Job: the cup that joins a prosthetic leg's socket to its shin. Datum: the shin's top face, on its axis; x forward.

- Shin: reaches 34 forward, 42 back and 42 to each side. It takes M4 screws upright at radius 41.8, at 125, 145, 215 and 235 degrees, and radially at z = -6.5 from 90, 180 and 270.
- An M14 hexagon head, 21 across flats, pushes up at z = 0 with 1,154 N a step and 3,220 N in proof. It slides 1.5 fore and aft.
- A thumbwheel below must stay open to the front: nothing under z = 0 ahead of x = 32.
- Limb, on 6 mm of foam: its end at z = 16, radius about 24 there, 33 at z = 19, 38 at 24, 43 at 43.
- Four flaps, at 0, 90, 180 and 270 degrees, inner radius 52. Each has M3 screws at z = 22, at 0 and ±40.5 degrees, and two inward ribs, 2 deep, z = 21 to 24, 29 degrees long, centred at ±20.25.

Push-off bends the joint with 130 N m. Sweat; 100 a year.

Cup, skirt and hollow rooms suit sintering, and PA12 stands sweat. It is built with the cup upward.

The floor is 10 mm thick over the screw's head, whose chamfered face presses it with 3,220 N / 343 mm² = 9.4 MPa. From a flat of radius 24 the cup rises in a curve of radius 22.5 to a rim at z = 28.5. Less the foam, that follows the limb's end.

Push-off tries to lift the cradle at the back. The four upright screws hold it there, with their heads in pockets sunk below the cup. A skirt round the shin, with 0.2 mm of gap, takes the three radial screws. It reaches 19 down at the back and 14 in front, and ends at x = 30 to leave the wheel open.

The rim has radius 52 to match the flaps. It has twelve holes for M3 heat-set inserts, and grooves in which the flaps' ribs hook, so the screws don't take all the pull. Three rooms under the cup save mass, each with two 6 mm powder holes.

CAD program (CadQuery, mm):

```python
"""Cradle. Its origin is the middle of the face that lies on the outer shin."""

from math import acos, atan2, cos, degrees, hypot, radians, sin
import cadquery as cq

CLEARANCE_HOLE = {3: 3.4, 4: 4.5, 5: 5.5}  # ISO 273, medium
BUTTON_HEAD = {3: (5.7, 1.65, 2), 4: (7.6, 2.2, 2.5), 5: (9.5, 2.75, 3)}  # ISO 7380: across, height, key
CAP_HEAD = {3: (5.5, 3, 2.5), 4: (7, 4, 3)}  # ISO 4762: across, height, key
HEAT_INSERT = {"rim": (3, 4, 3.8), "shin": (4, 5.6, 4.7), "tie": (4, 5.6, 8.1), "lock": (5, 6.4, 5.8)}  # brass heat-set inserts: thread, hole, length
SLIDE_PLAY = 0.3  # a side, between printed faces that move
PUSH_PLAY = 0.2  # a side, between printed faces that are pushed together
SHIN_Z, SHIN_LENGTH = 140, 175
SHIN_ROWS = [
    (0, 28, 25, 30, 1, 19), (22, 30, 25.5, 31, 1, 19), (42, 31.7, 27, 32.5, 1.3, 19.5), (59, 33, 30, 34, 2, 20),
    (75, 34, 34, 35.5, 2.7, 20.5), (92, 34.3, 38.7, 37.3, 3.7, 21.5), (110, 34.3, 42, 39, 4.7, 22.5), (127, 34, 42.5, 40.5, 5.7, 24),
    (145, 34, 42, 41.7, 6.5, 26), (158, 34, 42, 42, 6.5, 26), (SHIN_LENGTH, 34, 42, 42, 6.5, 26),
]
SHIN_FRONT_R = 15
SHIN_FRONT_CROWN = 1.5
SHIN_SIDE_CROWN = 3.5
SHIN_TOP = SHIN_Z + SHIN_LENGTH
CRADLE_R, CRADLE_H = 52, 28.5
CRADLE_ROWS = [(-20, 36.5, 2.75), (-10, 36.5, 2.75), (1, 36.5, 2.75), (5, 37.5, 2.7), (10, 44, 2.35), (14, 50, 2.08), (17, CRADLE_R, 2), (CRADLE_H, CRADLE_R, 2)]
SKIRT_REAR, SKIRT_FRONT, SKIRT_NOTCH_X, SKIRT_EDGE_R, SKIRT_CORNER_R = -19, -14, 30, 3, 6
CUP_FLOOR, CUP_FLOOR_R, CUP_FLANK_R = 10, 24, 22.5  # height and radius of the floor, radius of the flank
CUP_ARC = degrees(acos(1 - (CRADLE_H - CUP_FLOOR) / CUP_FLANK_R))
CRADLE_ROOM = [(28, 3), (48, 3), (48, 16), (44, 16), (38, 11.5), (28, 7.5)]
CRADLE_ROOMS, CRADLE_ROOM_ARC = (88, 180, 272), 54  # middle angles, width
CRADLE_SCREW_Z = 308.5
CRADLE_SCREW_ANGLES = (90, 180, 270)
CRADLE_SCREW_SEAT = 48
TIE_R = 41.8
TIE_ANGLES = (125, 145, 215, 235)
TIE_SEAT = 7.5
TIE_POCKET_D = BUTTON_HEAD[4][0] + 2 * SLIDE_PLAY
ROOT_Z = 337
ROOT_SCREW_ANGLES = (-40.5, 0, 40.5)
ROOT_RIB_ANGLES = (ROOT_SCREW_ANGLES[0] / 2, ROOT_SCREW_ANGLES[-1] / 2)
ROOT_RIB_H, ROOT_RIB_T, ROOT_RIB_Z, ROOT_RIB_ARC = 3, 2, 0.5, 29  # between the screws, ribs hook into the rim and share the pull


def even(rows, count):
    """Rows at even steps, on curves that pass through the given ones and never overshoot them."""
    steps = [hypot(b[0] - a[0], max(abs(v - u) for u, v in zip(a[1:], b[1:]))) for a, b in zip(rows, rows[1:])]
    rates = [[(v - u) / h for u, v in zip(a, b)] for a, b, h in zip(rows, rows[1:], steps)]
    slopes = [rates[0], *([2 * p * q / (p + q) if p * q > 0 else 0 for p, q in zip(a, b)] for a, b in zip(rates, rates[1:])), rates[-1]]
    out = []
    for i in range(count):
        s, k = i * sum(steps) / (count - 1), 0
        while k < len(steps) - 1 and s > steps[k]:
            s, k = s - steps[k], k + 1
        t, h = s / steps[k], steps[k]
        out.append([(1 + 2 * t) * (1 - t) ** 2 * a + t * (1 - t) ** 2 * h * p + t * t * (3 - 2 * t) * b + t * t * (t - 1) * h * q
                    for a, b, p, q in zip(rows[k], rows[k + 1], slopes[k], slopes[k + 1])])
    return out


def polar(r, angle, z=0.0):
    return cq.Vector(r * cos(radians(angle)), r * sin(radians(angle)), z)


def radial(r, angle, z):
    """A plane that faces outward from the shin's axis; its y points up."""
    return cq.Plane(polar(r, angle, z), polar(1, angle + 90), polar(1, angle))


def shin_section(front, rear, half, rear_crown, rear_r, grow=0.0):
    """Four crowned faces with round corners."""
    front, rear, half = front + grow, rear + grow, half + grow
    x0, x1, y = -rear + rear_crown, front - SHIN_FRONT_CROWN, half - SHIN_SIDE_CROWN
    return (
        cq.Sketch()
        .arc((x1, -y), (front, 0), (x1, y))
        .arc((x1, y), (0, half), (x0, y))
        .arc((x0, y), (-rear, 0), (x0, -y))
        .arc((x0, -y), (0, -half), (x1, -y))
        .assemble()
        .vertices(">X").fillet(SHIN_FRONT_R + grow)
        .reset()
        .vertices("<X").fillet(rear_r + grow)
        .reset()
    )


def cradle_section(z, front, fullness):
    """Round behind, and drawn in at the front to the shin's face."""
    points = []
    for angle in range(-90, 91, 10):
        c, s = abs(cos(radians(angle))), abs(sin(radians(angle)))
        points.append(polar(min(((c / front) ** fullness + (s / CRADLE_R) ** fullness) ** (-1 / fullness), CRADLE_R), angle, z))
    face = cq.Edge.makeSpline(
        points,
        tangents=[cq.Vector(1, 0, 0), cq.Vector(-1, 0, 0)],
        parameters=[radians(10 * k) * CRADLE_R for k in range(len(points))],
        scale=False,
    )
    back = cq.Edge.makeThreePointArc(points[-1], cq.Vector(-CRADLE_R, 0, z), points[0])
    return cq.Wire.assembleEdges([face, back])


def root_rib(angle, play=0.0):
    """The rib on a flap's root at this angle, with z = 0 at the screws; with play, its groove in the rim."""
    return (
        cq.Workplane("XZ")
        .moveTo(CRADLE_R, ROOT_RIB_Z - play / 2)
        .rect(2 * (ROOT_RIB_T + play), ROOT_RIB_H + play)
        .revolve(ROOT_RIB_ARC + 10 * play, (0, 0, 0), (0, 1, 0))
        .rotate((0, 0, 0), (0, 0, 1), angle - ROOT_RIB_ARC / 2 - 5 * play)
    )


def cup(beyond=1.0):
    """The hollow of the cradle; its flank runs on straight beyond the rim."""
    return (
        cq.Workplane("XZ")
        .moveTo(0, CUP_FLOOR)
        .lineTo(CUP_FLOOR_R, CUP_FLOOR)
        .tangentArcPoint((CUP_FLOOR_R + CUP_FLANK_R * sin(radians(CUP_ARC)), CRADLE_H), relative=False)
        .polarLine(beyond, CUP_ARC)
        .hLineTo(0)
        .close()
        .revolve(360, (0, 0, 0), (0, 1, 0))
    )


roots = [flap + angle for flap in (0, 90, 180, 270) for angle in ROOT_SCREW_ANGLES]
slope = degrees(atan2(SKIRT_FRONT - SKIRT_REAR, SKIRT_NOTCH_X + CRADLE_R))

cradle = cq.Workplane(obj=cq.Solid.makeLoft([cradle_section(*row) for row in even(CRADLE_ROWS, 25)]))
below = (
    cq.Workplane("XY", origin=(SKIRT_NOTCH_X, 0, SKIRT_FRONT))
    .transformed(rotate=(0, -slope, 0))
    .rect(4 * CRADLE_R, 4 * CRADLE_R)
    .extrude(-CRADLE_R)
)
cradle = cradle.cut(below).faces("<Z").edges().fillet(SKIRT_EDGE_R)
cradle = cradle.cut(
    cq.Workplane("XY").placeSketch(shin_section(*SHIN_ROWS[-1][1:], grow=PUSH_PLAY)).extrude(SKIRT_REAR - 1)
)

# the skirt ends before the shin's front face, with a round corner
under = (SKIRT_NOTCH_X - 2 * SKIRT_CORNER_R, SKIRT_FRONT - SKIRT_EDGE_R)
notch = (
    cq.Workplane("XZ", origin=(0, CRADLE_R, 0))
    .polyline([(SKIRT_NOTCH_X, 0), (SKIRT_NOTCH_X, SKIRT_FRONT + 1), under, (CRADLE_R, under[1]), (CRADLE_R, 0)])
    .close()
    .extrude(2 * CRADLE_R)
    .edges("|Y")
    .edges(cq.selectors.NearestToPointSelector((SKIRT_NOTCH_X, 0, SKIRT_FRONT + 1)))
    .fillet(SKIRT_CORNER_R)
)
cradle = cradle.cut(notch).cut(cup())
cradle = cradle.faces(">Z").edges(cq.selectors.RadiusNthSelector(0)).fillet(1.5)

# rooms under the cup, each with two powder holes
room = (
    cq.Workplane("XZ")
    .polyline(CRADLE_ROOM)
    .close()
    .revolve(CRADLE_ROOM_ARC, (0, 0, 0), (0, 1, 0))
    .rotate((0, 0, 0), (0, 0, 1), -CRADLE_ROOM_ARC / 2)
)
powder_holes = (
    cq.Workplane("XY", origin=(0, 0, -CRADLE_ROOM[0][1] - 0.5))
    .pushPoints([polar(CRADLE_ROOM[0][0] + 5, way * CRADLE_ROOM_ARC / 3) for way in (1, -1)])
    .circle(3)
    .extrude(2 * CRADLE_ROOM[0][1] + 1)
)
room = room.union(powder_holes)
for angle in CRADLE_ROOMS:
    cradle = cradle.cut(room.rotate((0, 0, 0), (0, 0, 1), angle))

for angle in roots:
    cradle = cradle.cut(
        cq.Workplane(radial(CRADLE_R + 1, angle, ROOT_Z - SHIN_TOP))
        .circle(HEAT_INSERT["rim"][1] / 2)
        .extrude(-(HEAT_INSERT["rim"][2] + 2.5))
    )
for flap in (0, 90, 180, 270):
    for angle in ROOT_RIB_ANGLES:
        cradle = cradle.cut(root_rib(flap + angle, PUSH_PLAY).translate((0, 0, ROOT_Z - SHIN_TOP)))

ties = cq.Workplane("XY", origin=(0, 0, TIE_SEAT)).pushPoints([polar(TIE_R, angle) for angle in TIE_ANGLES])
cradle = cradle.cut(ties.circle(CLEARANCE_HOLE[4] / 2).extrude(-TIE_SEAT))
ties = cq.Workplane("XY", origin=(0, 0, TIE_SEAT)).pushPoints([polar(TIE_R, angle) for angle in TIE_ANGLES])
cradle = cradle.cut(ties.circle(TIE_POCKET_D / 2).extrude(CRADLE_H))

for angle in CRADLE_SCREW_ANGLES:
    seat = radial(CRADLE_SCREW_SEAT, angle, CRADLE_SCREW_Z - SHIN_TOP)
    cradle = cradle.cut(cq.Workplane(seat).circle(CLEARANCE_HOLE[4] / 2).extrude(-8))
    cradle = cradle.cut(cq.Workplane(seat).circle(CAP_HEAD[4][0] / 2 + SLIDE_PLAY).extrude(8))

result = cradle
```
